The status lamp of a sealed robot joint sits on a circuit board behind the cover. This part brings its light to the outside, where it should show as an even dot from any side.

- The cover's wall is 2.2 mm thick. Its hole is 2.6 mm wide for the first 0.8 mm from outside, then 2.0 mm.
- The lamp's board lies 4.2 mm below the cover's outer face, and the lamp needs the space above it.
- The cover may reach 105 °C.
- The joint must stay tight to IP54 here.
- Nothing may stand out of the cover.
- Yearly need: 1,500.

An even dot calls for a material that scatters light, and the cover's heat rules out acrylic, which softens at about 105 °C. Opal polycarbonate does both jobs. At 1,500 a year so small a stud is turned from rod, with no mould.

The head is 2.52 mm across and 0.8 mm thick, so it lies flush in its recess. The stem is 1.96 mm across. Both leave a few hundredths for adhesive, which seals the hole, and the step stops the stud at the right depth.

The stem ends at 2.4 mm, just 0.2 mm past the wall. It therefore catches light inside the case and leaves 1.8 mm above the board for the lamp. A 0.3 mm chamfer leads it into the hole.

The model, in FreeCAD:

```python
"""Light guide. z = 0 is the cover's outer face, and z runs inward, toward the lamp."""

import FreeCAD as App
import Part
from FreeCAD import Vector

EDGE = 0.3
SLIP = 0.04
LAMP_D = 2.6
STEM_D = 2
STEM_END_AT = 2.4
RECESS = 0.8

head = Part.makeCylinder(LAMP_D / 2 - SLIP, RECESS)

stem_r = (STEM_D - SLIP) / 2
stem = Part.makeCylinder(stem_r, STEM_END_AT - EDGE - RECESS, Vector(0, 0, RECESS))
tip = Part.makeCone(stem_r, stem_r - EDGE, EDGE, Vector(0, 0, STEM_END_AT - EDGE))

guide = head.multiFuse([stem, tip]).removeSplitter()

result = guide
Part.show(result)
```
